Background: at the top of a robot's link arm, cables cross the elbow joint on the left side. The part wanted here closes that side and holds one clamp of an outer hose. Datum: the arm's middle plane, and heights above the shoulder axis; the elbow axis is at 560 mm, and x runs forward from it.

- Cast seat 69 mm from the plane, ending at the top in a round of about 68 mm radius about the elbow axis, with a foam seal to be squeezed to 1 mm.
- M4 threads (x, height): (±60, 560), (±30, 612), (-53.5, 480), (51, 480), (-44, 366), (37, 366).
- Cables reach 97 mm out at the elbow. At the clamp's height, keep the space up to 79 mm free.
- Hose clamp at (-6, 408): its foot is 142 mm out, on a 16 mm spacer with an M6 screw. The hose tugs as the joints move.
- An end cap snaps on with three 10 mm barbed pegs, at about (±34, 582) and (0, 468).
- IP54 in coolant mist. Sixty a year.

The shape mixes a thin curved shell, deep wells, undercut sockets and a stiff crossbeam. Sintered nylon makes all of it in one piece without a tool, which suits 60 a year.

The wall is 2.5 mm on the flank. It stands about 97 mm from the middle plane at the lower end of the broad face and about 111 mm at the top, so the cables have room at the elbow.

A 2.5 mm wall alone would flex under the hose. A solid beam, 32 mm high, therefore runs from wall to wall behind the clamp. It starts 80 mm out, just clear of the cables. The clamp's boss stands 99 mm out, with a 7 mm hole and a 19 mm recess behind it for a large washer and nut. This hole leads into the cable space, and with dry joints at the spacer and washer the cover would miss IP54 there. The washer and nut are therefore bedded in silicone flange sealant, which closes the ways under both, and threadlocker closes the way along the thread. The clamp is fitted on the bench, before the cover goes on the arm; whoever changes it later takes the cover off and renews both.

The peg sockets are blind, so they let no spray in, and widen behind a ramp for the barbs. Eight 14 mm bosses take the screws in 5 mm holes, and their feet reach through the foam to set its squeeze.

CAD program (build123d, mm):

```python
"""A3 cable cover."""

import functools
import math
from collections import namedtuple
from build123d import *

LINK_L = 560
COVER_WALL = 2.5
SEAM_W = 2
SEAM_DEPTH = 0.8
TINE_RIM_SEAMS = (93, 166)
GASKET_T = 1
LAND_D = 8.5
LINK_HALF = 58
LINK_SEAT = 69
LINK_LEAN = 0.07
LINK_COVER_Z = 347
LINK_OUTLINE = ((0, 0, 86), (152, 140, -110), (440, 290, -397), (0, LINK_L, 73), (-957, 350, -900))
LINK_FLANK = ((-100, LINK_HALF, 0), (310, LINK_HALF, 30), (402, 97, 90), (645, 112, 0))
LINK_EDGE_R = 3
HOSE_X = -6
HOSE_BEAM_Y, HOSE_BEAM_W = 80, 32
CLAMP_ZS = (124, 408)
COVER_BOSS_Y = 99
SPACER_D = 16
HOSE_BOSS_L = 10


def right(y, x=0, z=0):
    return Plane((x, -y, z), (1, 0, 0), (0, -1, 0))


def front(x, y=0, z=0):
    return Plane((x, y, z), (0, 1, 0), (1, 0, 0))


def polar(pcd, angles, u=0, v=0):
    return [(u + pcd / 2 * math.cos(math.radians(a)), v + pcd / 2 * math.sin(math.radians(a))) for a in angles]


def corners(w, h, u=0, v=0):
    return [(u + a * w / 2, v + b * h / 2) for a, b in ((1, 1), (-1, 1), (-1, -1), (1, -1))]


Holes = namedtuple("Holes", "face spots d depth tap thread sink blind ream cone", defaults=(0, 0, None, False, False, 0))
CENTRE = [(0, 0)]
LINK_COVER_SPOTS = polar(120, (0, 60, 120, 180), 0, LINK_L) + [(-53.5, 480), (-44, 366), (37, 366), (51, 480)]
CAP_SLOPE = math.atan2(LINK_FLANK[3][1] - LINK_FLANK[2][1], LINK_FLANK[3][0] - LINK_FLANK[2][0])
CAP_Y = LINK_FLANK[2][1] + (LINK_L - LINK_FLANK[2][0]) * math.tan(CAP_SLOPE)
CAP_FACES = [Plane((0, s * CAP_Y, LINK_L), (-s, 0, 0), (0, s * math.cos(CAP_SLOPE), -math.sin(CAP_SLOPE))) for s in (-1, 1)]
CAP_PEGS, PEG_D, PEG_L = [(-34, 22), (34, 22), (0, -92)], 10, 12.5
BARB_L = 3
ON_FACE = (Align.CENTER, Align.CENTER, Align.MIN)
CUT, KEEP = Mode.SUBTRACT, Mode.INTERSECT


def arcs_of(circles, inset=0):
    """Start, middle and end of the outline's arc on each circle; straight tangents join the arcs."""
    normals = []
    for (u0, v0, r0), (u1, v1, r1) in zip(circles, [*circles[1:], circles[0]]):
        normals.append(math.atan2(v1 - v0, u1 - u0) - math.acos((r0 - r1) / math.hypot(u1 - u0, v1 - v0)))
    arcs = []
    for k, (u, v, r) in enumerate(circles):
        turn = (normals[k] - normals[k - 1]) % math.tau - (math.tau if r < 0 else 0)
        arcs.append([(u + (r - inset) * math.cos(normals[k - 1] + f * turn), v + (r - inset) * math.sin(normals[k - 1] + f * turn)) for f in (0, 0.5, 1)])
    return arcs


def outline(face, circles, inset=0):
    arcs = arcs_of(circles, inset)
    with BuildSketch(face) as sketch:
        with BuildLine():
            for before, arc in zip([arcs[-1], *arcs], arcs):
                Line(before[2], arc[0])
                ThreePointArc(*arc)
        make_face()
    return sketch.sketch


def prism(face, points, z0, z1, mode=Mode.ADD):
    """A polygon, extruded; a third number rounds that corner."""
    with BuildSketch(face.offset(z0)) as sketch:
        with BuildLine():
            Polyline([p[:2] for p in points], close=True)
        make_face()
        for p in points:
            if len(p) > 2 and p[2]:
                fillet(sketch.vertices().sort_by_distance((*p[:2], 0))[0], p[2])
    extrude(sketch.sketch, z1 - z0, dir=face.z_dir, mode=mode)


def rods(face, d, z0, z1, mode=Mode.ADD, spots=CENTRE):
    with Locations([face.location * Pos(u, v, z0) for u, v in spots]):
        Cylinder(d / 2, z1 - z0, align=ON_FACE, mode=mode)


def block(xs, ys, zs, mode=Mode.ADD):
    with Locations((min(xs), min(ys), min(zs))):
        Box(*(abs(b - a) for a, b in (xs, ys, zs)), align=Align.MIN, mode=mode)


def spun(face, profile, mode=Mode.ADD):
    """A profile of (radius, height), revolved about the face's normal."""
    with BuildSketch(Plane(face.origin, face.x_dir, -face.y_dir)) as sketch:
        with BuildLine():
            Polyline(profile, close=True)
        make_face()
    revolve(sketch.sketch, Axis(face.origin, face.z_dir), mode=mode)


def rim_seams(face, angles, z0, z1):
    """Blades that stand radially round the face's origin; less the shape that lies SEAM_DEPTH in, they cut seams."""
    for angle in angles:
        prism(Plane(face.location * Rot(0, 0, angle)), corners(50, SEAM_W, 75), z0, z1)


def drill(*patterns):
    for h in patterns:
        r, wide = h.d / 2, (h.tap or h.d) / 2
        if h.sink:
            profile = [(h.sink[0] / 2, 0), (h.sink[0] / 2, -h.sink[1]), (wide, -h.sink[1])]
        else:
            profile = [(h.cone / 2, 0), (wide, wide - h.cone / 2)] if h.cone else [(wide, 0)]
        if not h.blind:
            profile += [(wide, -h.depth), (0, -h.depth)]
        elif h.ream:
            profile += [(r, -h.depth), (r - 0.1, -h.depth), (r - 0.1, -h.depth - 1), (0, -h.depth - 1 - 0.6 * (r - 0.1))]
        else:
            profile += ([(wide, -h.thread), (r, -h.thread)] if h.tap else []) + [(r, -h.depth), (0, -h.depth - 0.6 * r)]
        with BuildPart(mode=Mode.PRIVATE) as tool:
            spun(Plane.XY, [(0, 0), *profile])
        with Locations([h.face.location * Pos(u, v) for u, v in h.spots]):
            add(tool.part, mode=CUT)


def tapered(circles, steps, mode=Mode.ADD, inset=0, ruled=True):
    """A side outline lofted across y; steps are (y, inset) for one half, the other is its mirror image."""
    across = [(-y, less) for y, less in steps[::-1] if y] + list(steps)
    loft([outline(right(-y), circles, inset + less) for y, less in across], ruled=ruled, mode=mode)


def lands(seam, spots):
    """Feet that reach through the foam seal, so that the screws clamp on the casting."""
    rods(seam, LAND_D, -GASKET_T, 0, spots=spots)


COVER_GRIP, COVER_BOSS_D = 2, 14
COVER_HOLE_D, COVER_SINK_D = 5, 8.5


def cover_holes(seam, spots, depth=60):
    """Sunk screw seats, COVER_GRIP above a cover's rim."""
    return Holes(seam.offset(depth), spots, COVER_HOLE_D, depth + GASKET_T, sink=(COVER_SINK_D, depth - COVER_GRIP))


def link_side(inset=0, mode=Mode.ADD):
    tapered(LINK_OUTLINE, ((0, 0), (120, 120 * LINK_LEAN)), mode, inset)


def link_flanks(inset=0):
    flank = [(half - inset, z, r) for z, half, r in LINK_FLANK]
    prism(front(0), flank + [(-half, z, r) for half, z, r in flank[::-1]], -100, 100, KEEP)


@functools.cache
def link_shape():
    """The link arm with both its covers."""
    with BuildPart() as shape:
        link_side()
        link_flanks()
        flanks = [face for face in shape.faces() if abs(face.normal_at().Y) > 0.7]
        fillet([edge for edge in shape.edges() if sum(edge in face.edges() for face in flanks) == 1], LINK_EDGE_R)
    return shape.part


@functools.cache
def link_cover(hose_boss=False):
    seam = right(LINK_SEAT + GASKET_T)
    with BuildPart() as room:
        link_side(COVER_WALL + 0.5)
        link_flanks(COVER_WALL)
        block((-100, 100), (-130, -LINK_SEAT), (LINK_COVER_Z + 7, 650), KEEP)
        rods(seam, COVER_BOSS_D, -5, 60, CUT, LINK_COVER_SPOTS)
        rods(CAP_FACES[0], PEG_D + 6, -PEG_L - BARB_L - 3.5, 0, CUT, CAP_PEGS)
        if hose_boss:
            block((-100, 100), (-130, -HOSE_BEAM_Y), (CLAMP_ZS[1] - HOSE_BEAM_W / 2, CLAMP_ZS[1] + HOSE_BEAM_W / 2), CUT)
    with BuildPart() as grooves:
        rim_seams(Plane(seam.location * Pos(0, LINK_L)), TINE_RIM_SEAMS, COVER_GRIP, 45)
        link_side(SEAM_DEPTH, CUT)
    with BuildPart() as cover:
        add(link_shape())
        block((-100, 100), (-130, -LINK_SEAT - GASKET_T), (LINK_COVER_Z, 650), KEEP)
        add(room.part, mode=CUT)
        add(grooves.part, mode=CUT)
        lands(seam, LINK_COVER_SPOTS)
        drill(cover_holes(seam, LINK_COVER_SPOTS))
        for u, v in CAP_PEGS:
            r = PEG_D / 2
            spun(Plane(CAP_FACES[0].location * Pos(u, v)), [(0, 1), (r, 1), (r, -PEG_L), (r + 1, -PEG_L - 1), (r + 1, -PEG_L - BARB_L - 0.5), (0, -PEG_L - BARB_L - 2)], CUT)
        if hose_boss:
            rods(right(COVER_BOSS_Y, HOSE_X, CLAMP_ZS[1]), SPACER_D + 2, -HOSE_BOSS_L, 0)
            drill(Holes(right(COVER_BOSS_Y, HOSE_X, CLAMP_ZS[1]), CENTRE, 7, HOSE_BOSS_L))  # the washer and nut behind it are bedded in silicone flange sealant
            rods(right(COVER_BOSS_Y, HOSE_X, CLAMP_ZS[1]), SPACER_D + 3, HOSE_BEAM_Y - COVER_BOSS_Y, -HOSE_BOSS_L, CUT)
    return cover.part


with BuildPart() as cover:
    mirror(link_cover(True), Plane.XZ)

result = cover.part
```
